For use by hand, our four-tip probe needs a support that keeps it square and stops it at the right tip travel.

Zero is the body's front shoulder, 30 mm across; forwards is positive. From 0 to 6.5 there is a plain anodised spigot, 20.7 mm across. An M20 x 1 outside thread runs from 11.5 to 21, and the nose ends at 24.8. The sprung tips stand at 29.5 when free, in a row 7.5 mm long, and must be pressed in by 2.5 mm when the support lands.

Small samples, 10 mm long and up to 2 mm thick, lie under the tips while the support stands on the bench. It must then adjust forward by up to 2 mm and stay there, without marking the spigot. The user must see the tips. On large sheets it rests on delicate conductive film, which it may neither scratch nor short. Maximum width 42 mm; 500 a year, no mould.

Acetal is an insulator, kind to films and easy to cut. I turn a cup from rod and mill it into two legs.

The part is 27 mm long, so with its rear face on the shoulder the soles land at 2.5 mm of tip travel. They are arcs between 28 and 36 mm diameter, 18 mm wide, with 0.5 mm chamfers. Small samples fit between them, and the tips are visible from both open sides. A 12 mm gap also removes the thin edges where the 20.3 mm nose hole breaks through the milled flats.

The M20 x 1 thread adjusts height by 1 mm a turn, and still has 6 mm engaged when run out by 2 mm. A 21 mm bore, 11 mm deep, slides over the spigot. An M3 cross hole, 3 mm from the rear end, takes a nylon screw that locks on the spigot without marking it, and still reaches it at full adjustment.

The part in build123d (millimetres):

```python
"""Foot cap. The soles lie at z = 0, and z runs rearwards to the rear face at z = 27, which meets the body's shoulder."""

from build123d import *

STROKE = 4
WORKING_TRAVEL = 2.5  # about 400 gf on the four pins
NOSE_THREAD = 20
EDGE = 0.5
HEAD_L = 1.7
COLLAR_L = 0.5
BARREL_PROUD = 0.5
HOLDER_SUNK = 2
NOSE_SHOULDER = 18.3
CAP_L = 18
CAP_MOUTH = 1
CAP_BORE, CAP_DEPTH = 21, 11
FOOT_D, FOOT_BORE, FOOT_W, FOOT_PLATE, FOOT_HOLE, FLAT_OVERRUN = 36, 28, 18, 2.5, 20.3, 0.3
FOOT_GAP = 12  # trims the feather edges where the hole breaks through the flats
SLEEVE_D = 30
SPIGOT_L = 6.5
SCREW_D = 3
LOCK_BACK = 3
LOCK_ANGLE = 0
BARREL_AT = HEAD_L + STROKE
RECEPTACLE_AT = BARREL_AT + BARREL_PROUD
NOSE_AT = RECEPTACLE_AT + COLLAR_L - HOLDER_SUNK
SLEEVE_AT = NOSE_AT + NOSE_SHOULDER
SEAM_AT = SLEEVE_AT + SPIGOT_L
CAP_AT = SEAM_AT - CAP_L
FOOT_H = CAP_AT - WORKING_TRAVEL  # the soles land at the working travel
FOOT_L = FOOT_H + CAP_L


def boss(d, start, end, mode=Mode.ADD):
    with Locations((0, 0, (start + end) / 2)):
        Cylinder(d / 2, end - start, mode=mode)


def bore(d, start, end):
    boss(d, start, end, Mode.SUBTRACT)


def radial(z, angle, r=0):
    """A place at height z and radius r, facing outward."""
    return Rot(0, 0, angle) * Location((r, 0, z), (0, 90, 0))


with BuildPart() as foot:
    boss(FOOT_D, 0, FOOT_H)
    boss(SLEEVE_D, FOOT_H, FOOT_L)
    with BuildSketch():  # two flats leave two legs, with the tips in sight between them
        Circle(FOOT_D)
        Rectangle(2 * FOOT_D, FOOT_W, mode=Mode.SUBTRACT)
        Rectangle(FOOT_GAP, FOOT_HOLE)
    extrude(amount=FOOT_H + FLAT_OVERRUN, mode=Mode.SUBTRACT)
    bore(FOOT_BORE, 0, FOOT_H - FOOT_PLATE)
    chamfer(foot.edges().group_by(Axis.Z)[0], EDGE)  # the soles have no sharp edge
    bore(NOSE_THREAD, 0, FOOT_L)  # M20 x 1
    bore(FOOT_HOLE, 0, FOOT_H + CAP_MOUTH)
    bore(CAP_BORE, FOOT_L - CAP_DEPTH, FOOT_L)
    with Locations(radial(FOOT_L - LOCK_BACK, LOCK_ANGLE)):
        bore(SCREW_D, 0, SLEEVE_D)

result = foot.part
```
